Design the moving catch that holds down the lid of a drone. All distances count from its pivot, a 3 mm dowel that turns in two lugs 6.4 mm apart. The flat base between the lugs lies 6 mm below the pivot. The lid carries a round nose of 1.5 mm radius with its centre 31.9 mm away, on a line leaning 10.5° from the base's plane towards the body. Below the nose the lid carries a ramp, which starts 16 mm under the nose's centre and rises 4 mm outward to the nose's flank. The lid pulls with up to 30 N, and may draw the nose back by 2 mm in flight. A 4 mm coil spring stands on the base 9.5 mm from the pivot, on the side away from the nose, and keeps the catch shut. A thumb opens it through 14°, and pressing the lid down must push it aside. The maker needs 200 a year, for outdoor use.

The catch stays loaded for as long as the lid is shut, and nylon would creep, so I mill it from 6061 aluminium, 6 mm wide to run between the lugs with 0.2 mm each side.

The tooth reaches 3 mm past the top of the nose, which leaves 1 mm when the lid draws back. Its face is an arc about the pivot: the pull then passes through the pivot and cannot turn the hook open. The neck is about 3.7 mm deep, and 30 N stresses it to roughly 15 N/mm² when the lid has drawn back. A sloped head lets the ramp under the nose push it aside as the lid comes down; the nose alone would land on the head's round top and press the hook shut.

Beyond the pivot a 14 mm tail takes the thumb, with a 4.4 mm pocket for the spring underneath. Its end meets the base at 14°; a heel on the other side rests on the base when shut. The bore is 2.98 mm, so the dowel is pressed in and turns with the hook.

The model, in CadQuery:

```python
"""Latch hook."""

import math
import cadquery as cq

PIN_PRESS = 0.02  # how much smaller than a dowel its hole is reamed
BODY_R = 200.5
SHOULDER_R = 135
LID_R, LID_RIM, LID_TOP, LID_ROUND, LID_DRAFT = 181, 57, 89, 28, 5
BAND_RISE = 3
BAND_FLARE = 1.5
HOOK_OPEN = 14
FITTING_T = 2.5
BASE_ANGLE = 17.5
PIVOT_OUT = 6
PIVOT_UP = 4.5
PIVOT_D = 3
LUG_R = 4
HOOK_W = 6
NOSE_ANGLE, NOSE_OUT, NOSE_R = 20, 6, 1.5
HOOK_CATCH, HOOK_THROAT, HOOK_HEAD, HOOK_LEAD_IN = 3, 2.4, 6.2, 53  # the tooth reaches this far past the top of the nose
HOOK_TAIL, HOOK_HEEL = 14, 4.5  # from the pivot to the thumb's end and to the stop
SPRING_D = 4
SPRING_AT = 9.5
SPRING_SEATS = (1.5, 3)
SPRING_PLAY = 0.4


def polar(r, angle):
    return cq.Vector(r * math.cos(math.radians(angle)), r * math.sin(math.radians(angle)))


def tan(angle):
    return math.tan(math.radians(angle))


BASE_FACE = cq.Plane((BODY_R - SHOULDER_R + polar(SHOULDER_R + FITTING_T, BASE_ANGLE).x, 0, polar(SHOULDER_R + FITTING_T, BASE_ANGLE).y),
                     (0, 1, 0), (polar(1, BASE_ANGLE).x, 0, polar(1, BASE_ANGLE).y))
PIVOT = BASE_FACE.toWorldCoords((0, PIVOT_UP, PIVOT_OUT))
LID_CORNER_R = LID_R - (LID_TOP - LID_RIM) * tan(LID_DRAFT)
BAND_CENTRE = cq.Vector(LID_CORNER_R + BAND_FLARE - LID_ROUND * tan(45 - LID_DRAFT / 2), LID_TOP + BAND_RISE - LID_ROUND)  # of its rounded edge


def band_point(angle, out):
    return BAND_CENTRE + polar(LID_ROUND + out, angle)


PIVOT_XZ = cq.Vector(PIVOT.x, PIVOT.z)
NOSE = band_point(NOSE_ANGLE, NOSE_OUT)
HOOK_L, HOOK_LEAN = (NOSE - PIVOT_XZ).Length, math.degrees(cq.Vector(1, 0).getAngle(NOSE - PIVOT_XZ))


def on_hook(up, out):
    """A place along the base plate and out from it, counted from the pivot, in the hook's own axes."""
    return polar(up, BASE_ANGLE + 90 - HOOK_LEAN) + polar(out, BASE_ANGLE - HOOK_LEAN)


TAIL_UNDER = HOOK_TAIL * tan(HOOK_OPEN) - PIVOT_OUT / math.cos(math.radians(HOOK_OPEN))  # its end meets the base plate when the hook is open


def hook_outline():
    """Along x from its pivot. The tooth's face is an arc about the pivot, so that no pull on the lid turns the hook."""
    face = HOOK_L + NOSE_R
    tip, throat = polar(face, math.degrees(HOOK_CATCH / face)), cq.Vector(face - 2, -HOOK_THROAT)
    brow = tip + polar(1.2, -15)
    crest, back = brow + polar(6, -HOOK_LEAD_IN), cq.Vector(HOOK_L + 1, -HOOK_HEAD)
    return (
        cq.Workplane("XY", origin=(0, 0, -HOOK_W / 2))
        .moveTo(tip.x, tip.y)
        .radiusArc(polar(face, -math.degrees(0.5 / face)), face)
        .tangentArcPoint(throat, relative=False)
        .polyline([on_hook(HOOK_HEEL + 1, -LUG_R), on_hook(HOOK_HEEL, -PIVOT_OUT), on_hook(0, -LUG_R), on_hook(-LUG_R, TAIL_UNDER),
                   on_hook(-HOOK_TAIL, TAIL_UNDER), on_hook(-HOOK_TAIL, LUG_R - 3)], includeCurrent=True)
        .radiusArc(on_hook(3 - HOOK_TAIL, LUG_R), -3)
        .polyline([on_hook(0, LUG_R), back], includeCurrent=True)
        .radiusArc(crest, -5)
        .lineTo(brow.x, brow.y)
        .close()
    )


under_corner, back_corner = (
    cq.selectors.NearestToPointSelector(corner.toTuple()) for corner in (on_hook(-LUG_R, TAIL_UNDER), on_hook(0, LUG_R))
)
spring_seat = (
    cq.Workplane(cq.Plane(on_hook(-SPRING_AT, TAIL_UNDER + SPRING_SEATS[1]), normal=on_hook(0, -1)))
    .circle((SPRING_D + SPRING_PLAY) / 2)
    .extrude(PIVOT_OUT)
)
hook = (
    hook_outline()
    .extrude(HOOK_W)
    .edges(under_corner + back_corner)
    .fillet(2 * LUG_R)
    .faces(">Z")
    .workplane(origin=(0, 0, 0))
    .hole(PIVOT_D - PIN_PRESS)
    .cut(spring_seat)
)

result = hook
```
